- Job: hold the free end of a robot's waist pitch joint, opposite its drive.
- Datum: pitch axis; x along it, y back, z up. The cheek lies on the −x side.
- A journal for a 40 × 52 × 7 mm thin section bearing runs from x = −45 to −52. The bearing's outer ring sits in this part.
- The yoke that carries the cheek ends in a flat at x = −45, from z = 42.5 to 52 and y = −42 to 42. It has M4 threads at y = ±11 and ±32, z = 47.
- A cover goes on the outside at x = −57, with M3 holes at y = ±27, z = 33.
- Load: up to 1.7 kN across the bearing, from 127 N m of waist roll over an 83 mm span plus half the upper body's weight in a stumble.
- The joint moves 38° back and 78° forward, indoors.
- Quantity: 100 a year.

The cheek is a flat plate that hangs from the yoke's end and reaches down round the bearing. I mill it from 12 mm of 7075, from both sides.

The bearing seat is 7 mm deep, cut from the inner face and 0.018 mm under size for a press fit. The 5 mm behind it is bored to 47 mm, which leaves a shoulder 2.5 mm wide all round for the outer ring to stop against.

Four M4 screws share the 1.7 kN, about 430 N each while the waist is upright. Their heads are sunk, so the cover can lie flat over them, and 7.5 mm of metal stays beneath. The outline runs from a radius of 32 round the axis to the yoke's full 84 mm width at the top, where the screws are. Two blind M3 threads take the cover.

With the waist bent 78° forward, that force runs almost along the cheek's y, 47 mm below the screws. The 80 N m that this makes would bring each outer screw to about 1.2 kN, and even a class 12.9 M4 holds only some 1 kN by friction, so on screws alone the cheek could slip in its 4.5 mm holes. Two 4 mm spring pins, 16 mm long, therefore tie it to the yoke at y = ±21.5, z = 47. They take a little over 2 kN each, and bear 5.6 kN in single shear. Their holes in the cheek are 8.5 mm deep from the inner face, and stay hidden. I ask the yoke's designer for two to match: 4 mm wide and 8.5 mm deep, at the same y and z in the flat at x = −45.

CAD program (OpenSCAD, mm):

```openscad
// Waist cheek.

$fn = 96;
eps = 0.01;

WAIST_ROLL_Z = 960;
WAIST_RISE = 86;
WAIST_YAW_Z = 1097;
SEAT = 0.018;
LEAD = 0.4;  // lead-in of bores and spigots

BEARING_D = 52;  // 6808
BEARING_WIDTH = 7;

PILOT = 1;  // so deep the output enters the link
YOKE_IN = 45;
YOKE_OUT = 57;
YOKE_TOP = WAIST_YAW_Z + PILOT - WAIST_ROLL_Z - WAIST_RISE;

// M4 cap screws into the yoke
YOKE_CHEEK_SCREW_Y = [-32, -11, 11, 32];
YOKE_CHEEK_GRIP = 7.5;
YOKE_CHEEK_HOLE = 4.5;
YOKE_CHEEK_ROOM = 7.5;

// two spring pins into the yoke take the bearing's side load when the waist is bent
YOKE_CHEEK_PIN = [4, 16];
YOKE_CHEEK_PIN_Y = [-21.5, 21.5];
YOKE_CHEEK_Z = 47;  // height of the screws and pins

// M3x10 cap screws of the cover
WAIST_COVER_SCREW_Y = [-27, 27];
WAIST_COVER_SCREW_Z = 33;
WAIST_COVER_GRIP = 4;
WAIST_COVER_LENGTH = 10;
WAIST_COVER_D = 3;
WAIST_COVER_PITCH = 0.5;

module yoke_side() {
    hull() {
        circle(32, $fn = 288);
        for (y = [-38, 38])
            translate([y, YOKE_TOP - 4]) circle(4);
    }
}

// A seat along z, with its lead-in at the start.
module bore(d, depth, lead = LEAD) {
    cylinder(d = d, h = depth);
    translate([0, 0, -eps])
        cylinder(r1 = d / 2 + lead + eps, r2 = d / 2, h = lead + eps);
}

// A clearance hole, with a counterbore that reaches so far above the seat.
module clear(hole, room, grip, above) {
    cylinder(d = room, h = above);
    translate([0, 0, -grip - eps])
        cylinder(d = hole, h = grip + 2 * eps);
}

// A blind tapped hole with its drill's run-out and point.
module tap(d, pitch, grip, length) {
    top = 1 - grip;
    full = -length - 1.5 * pitch;
    core = d - pitch;
    rotate_extrude()
        polygon([
            [0, top], [d / 2, top], [d / 2, full], [core / 2, full],
            [core / 2, full - 2 * pitch],
            [0, full - 2 * pitch - core / 2 * tan(20)]
        ]);
}

// A plain blind hole, with its drill's point.
module drilled(d, depth, point = 140) {
    rotate_extrude()
        polygon([
            [0, 1], [d / 2, 1], [d / 2, -depth],
            [0, -depth - d / 2 / tan(point / 2)]
        ]);
}

module cheek() {
    difference() {
        translate([-YOKE_OUT, 0, 0])
            rotate([90, 0, 90])
                linear_extrude(YOKE_OUT - YOKE_IN) yoke_side();

        translate([-YOKE_IN, 0, 0])
            rotate([0, -90, 0])
                bore(BEARING_D - SEAT, BEARING_WIDTH, $fn = 288);

        translate([-YOKE_OUT - 1, 0, 0])
            rotate([0, 90, 0])
                cylinder(d = BEARING_D - 5, h = YOKE_OUT - YOKE_IN + 2, $fn = 288);

        for (y = YOKE_CHEEK_SCREW_Y)
            translate([-YOKE_IN - YOKE_CHEEK_GRIP, y, YOKE_CHEEK_Z])
                rotate([0, -90, 0])
                    clear(YOKE_CHEEK_HOLE, YOKE_CHEEK_ROOM, YOKE_CHEEK_GRIP, 5);

        for (y = YOKE_CHEEK_PIN_Y)
            translate([-YOKE_IN, y, YOKE_CHEEK_Z])
                rotate([0, 90, 0])
                    drilled(YOKE_CHEEK_PIN[0], YOKE_CHEEK_PIN[1] / 2 + 0.5);

        for (y = WAIST_COVER_SCREW_Y)
            translate([-YOKE_OUT - WAIST_COVER_GRIP, y, WAIST_COVER_SCREW_Z])
                rotate([0, -90, 0])
                    tap(WAIST_COVER_D, WAIST_COVER_PITCH, WAIST_COVER_GRIP, WAIST_COVER_LENGTH);
    }
}

cheek();
```
